Sixteen clamps on every quadcopter grip its 36 mm thin-walled carbon arms, and this part is one of the two halves of each, 6,400 a year. Measured from the tube's axis, flat plates (under the arm's tip only nuts) press on the pair at 24 mm above and below, two M3 screws pull it together at 23 mm to either side with about 1,000 N each, and at the arm's root a 2 mm spring pin on the centre line must locate plate, clamp and tube. The hardest worked clamp takes 371 N across the tube, two clamps together must hold 5 N m of twist without marking the tube, and the plate ends 4.5 mm beyond the clamp's centre.

With this many pieces, one shape has to serve above and below, at root and tip. The half is therefore symmetric, and its 2 mm pin hole simply stays empty where no pin is used.

It is milled from 6061 flat bar and drilled in a jig: 53 mm across, 6 mm along the tube and 23.8 mm high. Two halves leave a gap of 0.4 mm, so the screws squeeze the tube first, and the halves meet before it is crushed. At a friction of 0.1 a pair holds 2 x 0.1 x 2,000 N x 18 mm = 7 N m, so two hold 14.

The 3.4 mm screw holes leave 3.3 mm to the bore, which keeps the screws' pull close to the tube. The seat's edges are chamfered 0.5 mm to spare the carbon.

The part in build123d (millimetres):

```python
"""Clamp half. The lower half of a pair, about the tube's axis (X); the upper one is the same, turned over."""

from build123d import *

M3_CLEAR = 3.4
LEAD_IN = 0.5                        # chamfer of the seat's edges, to spare the tube
PIN_D = 2
ARM_D = 36
CLAMP_W, CLAMP_T, CLAMP_H = 53, 6, 48        # across, along the tube, and high as a pair
CLAMP_GAP = 0.4                      # the screws squeeze the tube, but the halves meet before they crush it
CLAMP_SCREW_PITCH = 46
CLAMP_CORNER_R = 2

with BuildPart() as half:
    with BuildSketch(Plane.XY.offset(-CLAMP_H / 2)):
        RectangleRounded(CLAMP_T, CLAMP_W, CLAMP_CORNER_R)
    extrude(amount=(CLAMP_H - CLAMP_GAP) / 2)
    with Locations(Plane.YZ):
        Hole(ARM_D / 2)
    chamfer(half.edges().filter_by(GeomType.CIRCLE).filter_by(lambda e: e.radius > CLAMP_CORNER_R + 1), LEAD_IN)
    with GridLocations(0, CLAMP_SCREW_PITCH, 1, 2):
        Hole(M3_CLEAR / 2)
    Hole(PIN_D / 2)  # takes a pin at the arm's root, and stays empty at its tip

result = half.part
```
